Spindle for a collet indexing head, 1,500 a year, turning slowly in an oiled iron seat. Positions in mm from the head's front face, rearward positive.

- Nose: 5C collet (31.75 bore, 10° a side), front at -63.5; 2¼ in × 8 thread; chuck register 57.4 diameter, -36.5 to -33.
- Swinging collar, 64 bore, from -24.5 back.
- Ratchet ring, 52 bore, pressed on, -20.5 to -9; keyed by a 3 mm ball at -12, radius 25.5.
- Bronze thrust washer, 52.4 bore, between ratchet ring and head, -9 to -7.
- 4 mm collet key pin at -4.
- Seat: 51 diameter at -7, taper 1:20, to 63. Oil enters at 42 and must reach the front.
- Index plate, 46 bore, 63 to 80, on a 14 × 6 × 14 key centred at 71, in line with ball and pin.
- Nut M45 × 1.5, 80 to 87.
- Closer: 41 bore, pushes on the tail end at 98.6; a 3.5 mm screw point at 93.6, radius 19.3, retains it.
- Draw tube, 34.92 diameter, from 2 back.

Loads: 1,500 N at the nose, 60 N·m, 5 kN closer thrust, 1.4 kN on the screw point.

The seat and collet bore must resist wear while the long, thin tail stays tough, so I use 16MnCr5: turned, milled, case hardened, then ground on the bearing and locating surfaces. The tail from 62 back, inside and out, and the nose thread are masked against carburising: a 0.8 mm case from both sides would meet in the tail's 1.5 mm walls and leave them brittle.

Apart from reliefs, diameters step down from the 69 mm flange to the tail, so ratchet ring, plate and nut all slide on from the rear. Behind the flange a 63.92 mm land carries the collar. The journal runs 1:20 from 51 to 47.55 mm, with a ring groove at the oil inlet and one long groove leading forward.

The tail is the thin place. The screw point's groove is 38 mm over a 35 mm bore, a 1.5 mm wall. Its 172 mm² carries 5 kN at 29 MPa. The 3 mm land behind it takes the screw point's 1.4 kN. The keyway floor also stays 1.5 mm clear of the bore. Reliefs at the nose thread and ahead of the tail thread give the tools room to run out.

The part in build123d (millimetres):

```python
"""Spindle."""

from math import radians, tan
from build123d import *

PLAY = 0.04
SLIP = 0.05
LAPPED = 0.004
HEAVY = 0.06
EDGE = 0.4  # chamfer on cut edges that a hand meets
BOSS_D = 64
BOSS_L = 7
OILWAY_D = 3
NOSE_X, FLANGE_X, FLANGE_D, PILOT_D, PILOT_L, NOSE_RELIEF = -63.5, (-33, -24.7), 69, 52, 4, 5
REGISTER_D, REGISTER_X = 57.4, -36.5  # centres a chuck's back plate
COLLET_D = 31.75
COLLET_MOUTH = 37.3
COLLET_ANGLE = 10
COLLET_CONE = (COLLET_MOUTH - COLLET_D) / 2 / tan(radians(COLLET_ANGLE))
NOSE_THREAD = (57.15, 3.175)
COLLET_KEY_X = -4
COLLET_KEY_D = 4
RATCHET_R, RATCHET_X, RATCHET_BORE = 31.5, (-20.5, -9), 52  # a ring, pressed on
TIMING_D, TIMING_R, TIMING_X = 3, 25.5, -12  # a ball, two thirds sunk in its seat, keys the teeth to the index holes
JOURNAL_D, JOURNAL_END, TAPER = 51, 62, 1 / 20
OIL_RING_D, OIL_GROOVE_R = 46.5, 23.5  # one groove round the journal and one forward to washer and ratchet
SEAT_D, SEAT_END, TAIL_THREAD, TAIL_RELIEF, TUBE_BORE = 46, 77.5, (45, 1.5), 42.6, 35
DRIVE_KEY = (14, 14, 6)
DRIVE_KEY_X = 71
DRIVE_KEY_R = 19
KEYWAY_CORNER = 1.5
SPIGOT_D, TAIL_X, GROOVE_D, GROOVE_X = 41, 98.6, 38, (91.6, 95.6)  # the land behind the groove takes the closer's end stop
PLATE_X = 63
HUB_L = 24
NUT_L = 7
NUT_X = PLATE_X + HUB_L - NUT_L
PINION_X = 42
UP = (Align.CENTER, Align.CENTER, Align.MIN)
CUT = Mode.SUBTRACT


def radial(r, z, angle):
    """A place on a round piece that looks outward."""
    return Rot(Z=angle) * Pos(r, 0, z) * Rot(Y=90)


def nearest(shapes, *points):
    return [min(shapes, key=lambda shape: shape.distance_to(point)) for point in points]


def outline(*corners):
    """A face from its corners (u, v) or (u, v, radius)."""
    with BuildSketch() as sketch:
        with BuildLine():
            Polyline(*[corner[:2] for corner in corners], close=True)
        make_face()
        for u, v, radius in (corner for corner in corners if corner[2:]):
            fillet(nearest(sketch.vertices(), (u, v)), radius)
    return sketch.face()


def half_section(*corners):
    """The half section of a round piece from its corners (diameter, z) or (diameter, z, chamfer)."""
    with BuildSketch() as sketch:
        add(outline(*[(corner[0] / 2, corner[1]) for corner in corners]))
        for d, z, size in (corner for corner in corners if corner[2:]):
            chamfer(nearest(sketch.vertices(), (d / 2, z)), size)
    return Plane.XZ * sketch.face()


def make_ring(d, bore, length):
    with BuildPart() as ring:
        Cylinder(d / 2, length, align=UP)
        Hole(bore / 2)
    return ring.part


def journal(x):
    """The diameter of the spindle's tapered journal."""
    return JOURNAL_D - (x + BOSS_L) * TAPER


thread_x, relief_x, seat, land = NOSE_X + PILOT_L, REGISTER_X - NOSE_RELIEF, RATCHET_BORE + HEAVY, BOSS_D - 2 * PLAY
with BuildPart() as spindle:
    revolve(half_section(
        (COLLET_MOUTH, NOSE_X, EDGE), (PILOT_D, NOSE_X, 0.5), (PILOT_D, thread_x), (NOSE_THREAD[0], thread_x, 2),
        (NOSE_THREAD[0], relief_x, EDGE), (PILOT_D, relief_x), (PILOT_D, REGISTER_X), (REGISTER_D, REGISTER_X, 0.5), (REGISTER_D, FLANGE_X[0]),
        (FLANGE_D, FLANGE_X[0], 0.5), (FLANGE_D, FLANGE_X[1], 0.5), (land, FLANGE_X[1]), (land, RATCHET_X[0], 0.5),  # carries the collar's front
        (seat, RATCHET_X[0]), (seat, RATCHET_X[1]), (JOURNAL_D - 1, RATCHET_X[1]), (JOURNAL_D - 1, -BOSS_L),
        (JOURNAL_D, -BOSS_L), (journal(JOURNAL_END), JOURNAL_END), (SEAT_D - LAPPED, JOURNAL_END), (SEAT_D - LAPPED, SEAT_END),
        (TAIL_RELIEF, SEAT_END), (TAIL_RELIEF, NUT_X), (TAIL_THREAD[0], NUT_X), (TAIL_THREAD[0], NUT_X + NUT_L, 1),
        (SPIGOT_D - 2 * PLAY, NUT_X + NUT_L), (SPIGOT_D - 2 * PLAY, TAIL_X, 0.4), (TUBE_BORE, TAIL_X, 0.5),
        (TUBE_BORE, 0), (COLLET_D, 0), (COLLET_D, NOSE_X + COLLET_CONE)))
    add(Pos(Z=GROOVE_X[0]) * make_ring(SEAT_D, GROOVE_D, GROOVE_X[1] - GROOVE_X[0]), mode=CUT)
    add(Pos(Z=PINION_X - OILWAY_D / 2) * make_ring(JOURNAL_D, OIL_RING_D, OILWAY_D), mode=CUT)
    with BuildSketch(radial(OIL_GROOVE_R, (PINION_X - BOSS_L) / 2, 180)):
        SlotCenterToCenter(PINION_X + BOSS_L, OILWAY_D)
    extrude(amount=OILWAY_D, mode=CUT)
    with BuildSketch(radial(DRIVE_KEY_R, DRIVE_KEY_X, 180)):
        RectangleRounded(DRIVE_KEY[0] + 2 * KEYWAY_CORNER, DRIVE_KEY[1], KEYWAY_CORNER)
    extrude(amount=DRIVE_KEY[2], mode=CUT)
    with Locations(radial(0, COLLET_KEY_X, 180)):
        Cylinder(COLLET_KEY_D / 2, RATCHET_R, align=UP, mode=CUT)
    with Locations(radial(TIMING_R, TIMING_X, 180)):
        Cylinder((TIMING_D + SLIP) / 2, TIMING_D, mode=CUT)

result = spindle.part
```
